- The skeleton of a robot hand's palm. It carries five digits and joins them to the forearm. 20 a year, dry room.
- Datum: wrist face at x = 14, x to the fingers, y to the thumb, z to the back.
- Finger root axes along z (x, y): (95, 33.5), (95, 11.5), (90, −10.5), (87, −32.5). Fingers aim 2°, −4°, −13° and −16° about z. Each base block is 14 high and swings ±20°, stopping at 22°.
- Thumb root: (39, 26, −14.5), turned 52°, 39° and −100° about z, y and x. Its block is 16.6 high and swings ±45°, stopping at 47°.
- Root pins: 7 mm heads and nuts, each 2.5 long.
- Six 1.5 mm cord liners pass each root. Two more end behind it.
- Wrist (y, z): M4 screws at (−18, −1), (23, 4), (−2, −10.5); 3 mm dowels at (−18, 5.5), (23, −3.5); liner opening from (−13, −5.5) to (18, 8).
- A 2.5 mm soft cover wraps the palm side. A removable plate closes the back. Outside both, the palm is 87 wide and 26 to 33 thick.
- Loads: 136 N from a swing cord, and 11.5 N at a fingertip 109 ahead of its root.

Five roots at different angles, with liners passing between them, would need many milling set-ups, and 20 a year will not pay for a mould. The frame is printed in PA12, then the lugs of each root are reamed in line.

It is a shell about 2.25 mm thick, open at the back so that liners can be threaded. It is solid where load enters: a 7 mm wrist flange, 14 mm behind each finger pin, and 15.5 mm round the thumb's axis.

Each finger turns between two lugs 14.9 mm apart, which leaves 0.45 mm a side. Fingertip and cord together put about 180 N on one lug. The pin's head stands 0.3 mm out into the gap, so 2.2 mm of it bears on the lug, with 180/(7 × 2.2) = 11.7 MPa. A tooth on each lug stops the finger at 22°. The thumb's block stops against the shoulders of its yoke.

Liners pass each root through an 11.4 by 4.6 mm window. Four bosses take M2 inserts for the back plate, and four holes take the cover's studs.

The part in CadQuery (millimetres):

```python
"""Palm frame."""

import math
import cadquery as cq

FINGER_ROOT = dict(half=7, radius=7.6, pulley=6.7, cheek=6.5, swing=20)
THUMB_ROOT = dict(half=8.3, radius=10, pulley=8.7, cheek=10, swing=45)
OVERRUN = 2  # every joint meets a flat stop this many degrees past each end of its range
SIDE_PLAY = 0.45  # between tongue and cheek
ROOT_FLARE = 12
TOOTH_REACH, TOOTH_SLOT = 9, 10  # a tooth on each of the palm's lugs stops a finger's spread in a slot of its base block
THUMB_LUG, YOKE_HALF, YOKE_FRONT = 2.7, 11.3, 4.9  # the thumb's base block stops against the two shoulders of its yoke
YOKE_TOP = 11.1
CORD_HOLE = 1.2
GROOVE_INSET = 2.2
FERRULE_LENGTH = 3
FERRULE_ROOM = 3.3
PIN_HOLE = 7
NUT_LENGTH = 2.5
END_PLAY = 0.15
ROOT_WALL, ROOT_WINDOW, SPREAD_ENTRY = 14, (5.7, 2.3), 4.5  # the palm's wall behind a root pin, the liners' way through it, and where the spread cords pass it
FINGER_PITCH, INDEX_Y = 22, 33.5
DIGITS = {  # root, place, aim
    "thumb": (THUMB_ROOT, (39, 26, -14.5), (52, 39, -100)),
    "index": (FINGER_ROOT, (95, INDEX_Y, 0), (2, 0, 0)),
    "middle": (FINGER_ROOT, (95, INDEX_Y - FINGER_PITCH, 0), (-4, 0, 0)),
    "ring": (FINGER_ROOT, (90, INDEX_Y - 2 * FINGER_PITCH, 0), (-13, 0, 0)),
    "little": (FINGER_ROOT, (87, INDEX_Y - 3 * FINGER_PITCH, 0), (-16, 0, 0)),
}
FINGERS = ("index", "middle", "ring", "little")
WRIST = 14  # the palm's flange, ahead of the forearm's zero
PALM_PARTING = 3  # between cover and back plate
PALM = [(*row, PALM_PARTING) for row in (
    (8, -26, 32, -17, 13, 4), (16, -27, 32, -18, 13, 4), (28, -30, 33, -20, 13, 4), (42, -34, 36, -20, 13, 4),
    (56, -38, 40, -18, 13, 4.5), (70, -41, 43, -15, 13, 5), (84, -43, 44, -13, 13, 6), (130, -43, 44, -13, 13, 6))]
SKIN, SKIN_PLAY, FRAME_WALL, FLANGE = 2.5, 0.15, 2.4, 7
THENAR = 15.5  # the frame is solid this far round the thumb's root
BACK_OPENING = ((24, -16), (42, -22), (70, -31), (76, -10), (79, 34), (62, 30), (40, 24), (24, 20))
PASSAGE = ((-13, 18), (-5.5, 8))
WRIST_SCREWS = ((-18, -1), (23, 4), (-2, -10.5))  # y, z
WRIST_DOWELS = ((-18, 5.5), (23, -3.5))  # y, z
BACK_SCREWS = ((86, 21.5), (80, -20), (31, -20), (25, 25))
BACK_SEAT = 7.5
COVER_STUDS = ((34, -8, -14), (56, -24, -11), (72, -4, -9), (72, 24, -8.5))  # x, y and the barb's seat
COVER_STUD_D = 4
COVER_WAYS = (10.1, 5)
LUG_SKIN = 1.1  # the cover is this thin over the lugs of index and little finger, which stay whole round their nuts
DOWEL_TIGHT = 2.98
M2_INSERT = 3
M4_INSERT = 5
FAR = 60  # past any link's outline


def polar(radius, angle, about=(0, 0)):
    return about[0] + radius * math.cos(math.radians(angle)), about[1] + radius * math.sin(math.radians(angle))


def tan(angle):
    return math.tan(math.radians(angle))


def disc(radius, low, high):
    return cq.Workplane("XY", origin=(0, 0, low)).circle(radius).extrude(high - low)


def slab(points, low, high):
    """An outline from low to high along z."""
    return cq.Workplane("XY", origin=(0, 0, low)).polyline(points).close().extrude(high - low)


def block(xs, ys, zs):
    size = [b - a for a, b in (xs, ys, zs)]
    return cq.Workplane("XY").box(*size, centered=False).translate((xs[0], ys[0], zs[0]))


def rod(d, start, end):
    start, end = cq.Vector(start), cq.Vector(end)
    way = end - start
    return cq.Workplane(obj=cq.Solid.makeCylinder(d / 2, way.Length, start, way))


def section(x, y0, y1, z0, z1, n, mid, slope):
    """The outline across x: y0 to y1 wide at height mid, z0 to z1 high, as full as n. Both halves lean in from mid by slope."""
    y, half, edges = (y0 + y1) / 2, (y1 - y0) / 2, []
    for high in (z1 - mid, z0 - mid):
        lean = min(slope * abs(high), 0.6 * half)
        turns = [k * math.pi / 400 for k in range(401)]
        rise = [abs(math.sin(t)) ** (2 / n) if 0 < k < 400 else 0 for k, t in enumerate(turns)]
        fine = [(y + (half - lean * r) * math.copysign(abs(math.cos(t)) ** (2 / n), math.cos(t)), mid + high * r) for t, r in zip(turns, rise)]
        run = [0]
        for a, b in zip(fine, fine[1:]):
            run.append(run[-1] + math.dist(a, b))
        between = []
        for k in range(1, 12):
            s = run[-1] * k / 12
            i = sum(r <= s for r in run) - 1
            between.append([a + (b - a) * (s - run[i]) / (run[i + 1] - run[i]) for a, b in zip(fine[i], fine[i + 1])])
        points = [cq.Vector(x, *p) for p in (fine[0], *between, fine[-1])]
        ways = [cq.Vector(0, -lean, way * high).normalized() * (run[-1] / 12) for way in (1, -1)]
        edges.append(cq.Edge.makeSpline(points, tangents=ways, parameters=list(range(13)), scale=False))
    return cq.Wire.assembleEdges(edges)


def even(rows, count):
    """Rows at even steps, on curves that pass through the given ones and never overshoot them."""
    steps = [math.hypot(b[0] - a[0], max(abs(v - u) for u, v in zip(a[1:5], b[1:5]))) for a, b in zip(rows, rows[1:])]
    rates = [[(v - u) / h for u, v in zip(a, b)] for a, b, h in zip(rows, rows[1:], steps)]
    slopes = [rates[0], *([2 * p * q / (p + q) if p * q > 0 else 0 for p, q in zip(a, b)] for a, b in zip(rates, rates[1:])), rates[-1]]
    out = []
    for i in range(count):
        s, k = i * sum(steps) / (count - 1), 0
        while k < len(steps) - 1 and s > steps[k]:
            s, k = s - steps[k], k + 1
        t, h = s / steps[k], steps[k]
        out.append([(1 + 2 * t) * (1 - t) ** 2 * a + t * (1 - t) ** 2 * h * p + t * t * (3 - 2 * t) * b + t * t * (t - 1) * h * q for a, b, p, q in zip(rows[k], rows[k + 1], slopes[k], slopes[k + 1])])
    return out


def palm_body(wall, draft=1.5):
    """A smooth solid along x through the palm's rows (x, y0, y1, z0, z1, n, mid), drawn in by wall and 1 longer at each end."""
    rows = [(x, y0 + wall, y1 - wall, z0 + wall, z1 - wall, n, mid) for x, y0, y1, z0, z1, n, mid in PALM]
    rows[0] = (rows[0][0] - 1, *rows[0][1:])
    rows[-1] = (rows[-1][0] + 1, *rows[-1][1:])
    return cq.Workplane(obj=cq.Solid.makeLoft([section(*row, tan(draft)) for row in even(rows, 12)]))


def lane(root):
    """From the middle to the cord groove in each lug."""
    return root["half"] - GROOVE_INSET


def slope_to(radius, behind, aside):
    """The angle at which a cord from a point behind a pulley runs onto it."""
    return math.degrees(math.asin(radius / math.hypot(behind, aside)) - math.atan2(aside, behind))


def at_x(start, end, x):
    return start + (end - start) * ((x - start.x) / (end.x - start.x))


def pin_hole_end(root):
    """How far a pin's hole goes past the middle."""
    return root["half"] + END_PLAY + NUT_LENGTH + PIN_HOLE / 2


def root_place(digit):
    """A digit's root in the palm."""
    _, place, (about_z, about_y, about_x) = DIGITS[digit]
    return (
        cq.Location(place)
        * cq.Location((0, 0, 0), (0, 0, 1), about_z)
        * cq.Location((0, 0, 0), (0, 1, 0), about_y)
        * cq.Location((0, 0, 0), (1, 0, 0), about_x)
    )


def at_root(digit, shape):
    return cq.Workplane(obj=shape.val().moved(root_place(digit)))


def in_palm(digit, x, y):
    return (root_place(digit) * cq.Location((x, y, 0))).toTuple()[0][:2]


def palm_plan(ahead, start=WRIST):
    """The palm seen from its back, up to the line ahead of the finger roots."""
    edge = [in_palm(digit, ahead, y) for digit in FINGERS for y in (10, -10)]
    return slab([(start, -FAR), (edge[-1][0], -FAR), *edge[::-1], (edge[0][0], FAR), (start, FAR)], -FAR, FAR)


def edge_lug(digit, play=0):
    """Where the palm rounds off, the lugs of index and little finger stand out of the frame into the cover."""
    half = FINGER_ROOT["radius"] - play
    lug = block((play - ROOT_WALL, FAR / 4), (-half, half), (play - COVER_WAYS[0], 0))
    return at_root(digit, lug).intersect(palm_body(LUG_SKIN + play))


def thumb_way(low, high, more=0):
    """The room in which the thumb's base block swings. Its two straight sides are the stops."""
    radius, slope = THUMB_ROOT["radius"], ROOT_FLARE + THUMB_ROOT["swing"] + OVERRUN
    sides = [polar(radius + more, side * (90 + slope)) for side in (1, -1)]
    ends = [polar(20, side * slope, p) for side, p in zip((1, -1), sides)]
    outline = [(0, 0), sides[1], ends[1], polar(40, -70), polar(40, -25), polar(40, 25), polar(40, 70), ends[0], sides[0]]
    return slab(outline, low, high).union(disc(radius + 0.6 + more, low, high))


def spread_line(root, side):
    """A spread cord from its ferrule's seat in the palm's wall to its pulley."""
    z, pulley = -side * lane(root), root["pulley"]
    start = cq.Vector(-ROOT_WALL, side * SPREAD_ENTRY, z)
    end = cq.Vector(*polar(pulley, side * (90 + slope_to(pulley, ROOT_WALL, SPREAD_ENTRY))), z)
    return at_x(start, end, FERRULE_LENGTH - ROOT_WALL), end


def root_holes(root):
    """In the palm at a digit's root: the pin's hole, the liners' window and the pockets of the two spread ferrules."""
    (y, z), r, end = ROOT_WINDOW, PIN_HOLE / 2, pin_hole_end(root)
    pin = (
        cq.Workplane("XZ")
        .polyline([(0, end), (r, end), (r, -end), (0, -end - r / tan(59))])
        .close()
        .revolve(360, (0, 0, 0), (0, 1, 0))
    )
    holes = [pin, block((-ROOT_WALL - 2, -4), (-y, y), (-z, z))]
    for side in (-1, 1):
        seat, toward = spread_line(root, side)
        back = (seat - toward).normalized() * (2 * FERRULE_LENGTH + 1)
        holes += [rod(FERRULE_ROOM, seat, seat + back), rod(CORD_HOLE, seat, toward)]
    return holes


def spread_tooth():
    """What stays inside the base block's slot at both stops."""
    turn = FINGER_ROOT["swing"] + OVERRUN
    slot = cq.Workplane("XY").box(FAR, TOOTH_SLOT, 2 * FAR, centered=(False, True, True))
    return (
        disc(TOOTH_REACH, -FAR, FAR)
        .intersect(slot.rotate((0, 0, 0), (0, 0, 1), turn))
        .intersect(slot.rotate((0, 0, 0), (0, 0, 1), -turn))
    )


def dowel_hole(d, start, depth):
    """A reamed hole along x with its lead-in."""
    return (
        cq.Workplane("XY", origin=start)
        .polyline([(-1, 0), (-1, d / 2 + 0.2), (0, d / 2 + 0.2), (0.2, d / 2), (depth, d / 2), (depth, 0)])
        .close()
        .revolve(360, (0, 0, 0), (1, 0, 0))
    )


def yoke(low, high):
    """A round lug of the thumb's root, with the web behind it."""
    r = THUMB_ROOT["cheek"]
    web = [(-YOKE_FRONT, -YOKE_HALF), (-YOKE_FRONT, YOKE_HALF), (-r, YOKE_HALF), (-ROOT_WALL, 9), (-ROOT_WALL, -9), (-r, -YOKE_HALF)]
    return disc(r, low, high).union(slab(web, low, high))


thumb_gap = THUMB_ROOT["half"] + SIDE_PLAY
lug, gap = thumb_gap + THUMB_LUG, FINGER_ROOT["half"] + SIDE_PLAY

frame = palm_body(SKIN + SKIN_PLAY)
for digit in ("index", "little"):
    frame = frame.union(edge_lug(digit, SKIN_PLAY))
plan = palm_plan(0)
finger_lug = disc(FINGER_ROOT["cheek"], -FAR, FAR).union(spread_tooth())
for digit in FINGERS:
    plan = plan.union(at_root(digit, finger_lug))
frame = frame.intersect(plan)

room = (
    palm_body(SKIN + FRAME_WALL)
    .union(slab(BACK_OPENING, PALM_PARTING + 1, FAR))
    .intersect(palm_plan(-ROOT_WALL, WRIST + FLANGE))
    .cut(at_root("thumb", disc(THENAR, -lug - 2.5, lug + 3)))
)
frame = frame.cut(room)

floor = palm_body(SKIN + FRAME_WALL / 2)
for x, y in BACK_SCREWS:  # each boss stands on the frame's floor
    frame = (
        frame.union(rod(6.5, (x, y, -FAR), (x, y, 0)).intersect(floor))
        .union(rod(6.5, (x, y, -1), (x, y, BACK_SEAT)))
        .cut(rod(7.6, (x, y, BACK_SEAT), (x, y, FAR)))
        .cut(rod(M2_INSERT, (x, y, BACK_SEAT - 4.5), (x, y, BACK_SEAT)))
    )

# The thumb turns between two round lugs; the upper one stands out of the cover.
frame = (
    frame.cut(at_root("thumb", thumb_way(-lug - 0.4, lug + 8, 2)))
    .union(at_root("thumb", yoke(-lug - 1, YOKE_TOP)))
    .cut(at_root("thumb", thumb_way(-thumb_gap, thumb_gap)))
    .cut(at_root("thumb", block((-ROOT_WALL - 7, -ROOT_WALL), (-7, 7), (-9, 9))))
)

# The room in which the base blocks swing.
for digit in FINGERS:
    frame = frame.cut(at_root(digit, block((-4, FAR / 2), (-14, 14), (-gap, gap))))
    frame = frame.cut(at_root(digit, disc(FINGER_ROOT["radius"] + 0.6, -gap, gap)))

for x, y, seat in COVER_STUDS:
    frame = (
        frame.union(rod(COVER_STUD_D + 4, (x, y, seat - 2), (x, y, seat)))
        .cut(rod(COVER_STUD_D, (x, y, -FAR), (x, y, seat)))
        .cut(rod(COVER_STUD_D + 2, (x, y, seat), (x, y, seat + 3)))
    )

for digit, (root, _, _) in DIGITS.items():
    for hole in root_holes(root):
        frame = frame.cut(at_root(digit, hole))

frame = frame.cut(block((0, WRIST + FLANGE + 1), *PASSAGE))
for y, z in WRIST_SCREWS:
    frame = frame.cut(rod(M4_INSERT, (0, y, z), (WRIST + FLANGE + 0.5, y, z)))
for y, z in WRIST_DOWELS:
    frame = frame.cut(dowel_hole(DOWEL_TIGHT, (WRIST, y, z), FLANGE + 0.5))

result = frame
```
